Behind the neck of a slotted cylinder's piston, a plastic sealing band has to be lifted from its dip and pressed back into the slot. This shoe does the lifting. Datum: bore axis, x from the carriage's middle. It stands in a trough in the piston with its floor at z 11, 22 mm wide, from the yoke's end at x 40 to x 96; from x 45 to 92 the piston is waisted, and the floor is only 17.3 mm wide and has no sides. At x 53 and 83, 3 mm holes go through the floor, which is 2 mm thick there, into the piston's hollow. The band's underside is at z 14.5 up to x 41 and climbs to z 25 at x 96; its straight runs would meet at x 47 and 90, and are joined there by bends of 50 mm radius, measured at the lips' edges. Across, it is hollow to a 25 mm radius. Its thick middle is 7.7 mm wide; the lips beside it thin out to 19.7 mm, and their edges must not be touched. The band slides over the shoe at up to 350 mm/s, without air pressure. Quantity: 1,000 a year.

A sliding contact with a curved top, needed a thousand times a year, suits a small mould. Acetal slides on the band without grease and keeps its shape.

The top follows the band's own curve, 0.1 mm below it, from about 3.4 mm high at the low end to 13.9 mm at the tall end. It is crowned to 24 mm, a little rounder than the band's 25 mm, so the middle of the band bears first. At 12 mm wide the shoe covers the thick middle and the roots of the lips, whose edges hang free beyond it.

It is hollow from below, with 2 mm walls, so that the tall end does not sink as it cools. Ribs 1.2 mm thick tie the pegs to the sides. Walls have 1° of draft, and the mould parts at the sole, so no seam crosses the sliding face.

Two pegs, 0.08 mm oversize, grip in the piston's holes for fitting. Afterwards the band holds the shoe down.

CAD program (CadQuery, mm):

```python
"""Band shoe. Carries the seal band by its thick middle, with the lips hanging free, and presses it back into the slot."""

from math import atan, cos, radians, sin, sqrt, tan
import cadquery as cq

BORE = 50
BORE_Z = 7  # the bore's axis above the barrel's middle, from which LIP_Z counts
EDGE, SMALL_EDGE = 0.5, 0.3  # broken edges and lead-ins
PISTON_END = 121
TROUGH_W = 22
TROUGH_Z = 11
SHOE, SHOE_W, SHOE_WALL, SHOE_RIB, SHOE_CORNER = (41, 95.8), 12, 2, 1.2, 1.5
SHOE_CROWN, SHOE_PLAY = 24, 0.1  # a little rounder than the band's underside, and so far below it
PEG_D, PEG_TIGHT, PEG_L, PEGS = 3, 0.08, 3, (53, 83)
BAND_W = 19.7
LIP_Z = BORE_Z + sqrt(BORE**2 - BAND_W**2) / 2
SEAL_BEND = (47, 90, -10.5, 50)
INNER_DRAFT = 1


def bend_points(bend, level, lift=0):
    """Where a band's two arcs begin and end, from the middle outward, on a face that lies lift above level; and their radii."""
    inner, outer, rise, radius = bend
    slope = atan(-rise / (outer - inner))
    turn = -1 if rise > 0 else 1
    run = radius * tan(abs(slope) / 2)
    first, second = radius - turn * lift, radius + turn * lift
    a, d = (inner - run, level + rise + lift), (outer + run, level + lift)
    b = (a[0] + first * sin(abs(slope)), a[1] + turn * first * (1 - cos(slope)))
    c = (d[0] - second * sin(abs(slope)), d[1] - turn * second * (1 - cos(slope)))
    return (a, b, c, d), (-turn * first, turn * second)


def shoe_body(wall=0):
    """The band shoe's outside, or the room that lies wall inside it: a drafted block, crowned and bent to the seal band's underside."""
    (a, b, c, d), (first, second) = bend_points(SEAL_BEND, LIP_Z - BORE_Z, BORE_Z + BORE / 2 - LIP_Z - SHOE_PLAY - wall)
    height = BORE / 2 - TROUGH_Z + 1
    run = (
        cq.Workplane("XZ")
        .moveTo(0, a[1])
        .lineTo(*a)
        .radiusArc(b, first)
        .lineTo(*c)
        .radiusArc(d, second)
        .lineTo(PISTON_END, d[1])
        .wire()
    )
    side = TROUGH_W / 2
    shoulder = a[1] - SHOE_CROWN + sqrt(SHOE_CROWN**2 - side**2)
    crowned = (
        cq.Workplane("YZ")
        .moveTo(-side, a[1] - height)
        .lineTo(side, a[1] - height)
        .lineTo(side, shoulder)
        .threePointArc((0, a[1]), (-side, shoulder))
        .close()
        .sweep(run, transition="transformed")
    )
    outline = cq.Sketch().rect(SHOE[1] - SHOE[0] - 2 * wall, SHOE_W - 2 * wall).vertices().fillet(SHOE_CORNER)
    block = (
        cq.Workplane("XY", origin=(sum(SHOE) / 2, 0, TROUGH_Z))
        .placeSketch(outline)
        .extrude(height, taper=INNER_DRAFT)
    )
    return (
        crowned.intersect(block)
        .faces()
        .filter(lambda face: abs(face.normalAt().z) < 0.1)
        .edges()
        .filter(lambda edge: edge.BoundingBox().zmin > TROUGH_Z + EDGE)
        .fillet(EDGE)
    )


height, lean = BORE / 2 - TROUGH_Z, tan(radians(INNER_DRAFT))
peg = (PEG_D + PEG_TIGHT) / 2
places = [(x, 0) for x in PEGS]
base = cq.Workplane("XY", origin=(0, 0, TROUGH_Z))

ribs = base.pushPoints(places).rect(SHOE_RIB, SHOE_W).extrude(height, taper=-INNER_DRAFT)
room = shoe_body(SHOE_WALL).cut(ribs)
for x in PEGS:
    post = cq.Solid.makeCone(peg, peg + lean * height, height, cq.Vector(x, 0, TROUGH_Z))
    room = room.cut(cq.Workplane(obj=post))

pegs = (
    cq.Workplane("XY", origin=(0, 0, TROUGH_Z - PEG_L))
    .pushPoints(places)
    .circle(peg)
    .extrude(PEG_L)
)
shoe = shoe_body().cut(room).union(pegs).edges("<Z").chamfer(SMALL_EDGE)

result = shoe
```
